- Turns nitrogen at 10 bar into a push of about 4 N, in a room at normal pressure.
- Sixteen a year.
- Datum: the valve body's end face, z = 0, and the jet's axis.
- It screws into an M8 × 1 thread, 9 mm deep, and seats on the face round it. The gas arrives through the middle of that thread.
- The body's end is an octagon, 42 mm across flats, with screw heads 7 mm in diameter centred 17 mm from the axis.
- It is taken out to change the thrust, so it must stand repeated use of an ordinary socket spanner.
- The gas is dry and filtered to 15 µm. Nothing limits the height beyond the face.

Thrust is roughly 1.2 to 1.3 times pressure times throat area. At 11 bar absolute, a 2 mm throat (3.14 mm²) gives about 4 N.

The outlet opens to 3 mm, an area ratio of 2.25. Nitrogen then leaves at about 0.85 bar, close to room pressure, so little is lost. The cone needs only 0.9 mm of length at 30° a side. A 4 mm drilling leads in, and its drill point forms the entry to the throat.

The stud is 8 mm long, with a relief under the head so that the head seats flat. The head is a 12 mm hexagon, 4 mm thick, which a socket spanner reaches between the screw heads, and a 10 mm round collar carries the outlet.

Stainless 303 turns well from hexagon bar, and its thread and sharp throat stand repeated changes better than aluminium.

The part in build123d (millimetres):

```python
"""Nozzle."""

from collections import namedtuple
from math import hypot, radians, tan
from build123d import *

NOZZLE_AF, NOZZLE_H, NOZZLE_THREAD = 12, 7, 8
INLET_D, THROAT_D, THROAT_Z, EXIT_D = 4, 2, 4.6, 3  # 4 N and 7 g/s at 10 bar, expanded to the room's pressure
Arc = namedtuple("Arc", "r z radius")
POINT = tan(radians(31))  # a 118 degree drill's point, for each mm of radius


def chamfered(points):
    """A turned outline (r, z); a third number is the chamfer of that corner."""
    out = []
    for before, p, after in zip(points[-1:] + points[:-1], points, points[1:] + points[:1]):
        if isinstance(p, Arc) or len(p) == 2:
            out.append(p)
            continue
        for q in (before, after):
            share = p[2] / hypot(q[0] - p[0], q[1] - p[1])
            out.append((p[0] + (q[0] - p[0]) * share, p[1] + (q[1] - p[1]) * share))
    return out


def profile(points):
    """The half section of a turned piece."""
    points = chamfered(points)
    with BuildSketch(Plane.XZ) as sketch:
        with BuildLine():
            for a, b in zip(points, points[1:] + points[:1]):
                RadiusArc(a[:2], b[:2], b.radius) if isinstance(b, Arc) else Line(a[:2], b[:2])
        make_face()
    return sketch.sketch


NOZZLE_HEX, NOZZLE_RELIEF = 4, (3.2, 1.6)
NOZZLE = [(INLET_D / 2, -NOZZLE_THREAD), (4, -NOZZLE_THREAD, 0.7), (4, -NOZZLE_RELIEF[1]), (NOZZLE_RELIEF[0], -NOZZLE_RELIEF[1]), (NOZZLE_RELIEF[0], 0), (7, 0), (7, NOZZLE_HEX),
          (5, NOZZLE_HEX), (5, NOZZLE_H), (EXIT_D / 2, NOZZLE_H), (THROAT_D / 2, NOZZLE_H - (EXIT_D - THROAT_D) / 2 / tan(radians(30))), (THROAT_D / 2, THROAT_Z),
          (INLET_D / 2, THROAT_Z - POINT * (INLET_D - THROAT_D) / 2)]  # M8 x 1

with BuildPart() as part:
    revolve(profile(NOZZLE), Axis.Z)
    with BuildSketch(Plane.XY.offset(-NOZZLE_THREAD)):
        RegularPolygon(NOZZLE_AF / 2, 6, major_radius=False)
    extrude(amount=NOZZLE_THREAD + NOZZLE_H, mode=Mode.INTERSECT)

result = part.part
```
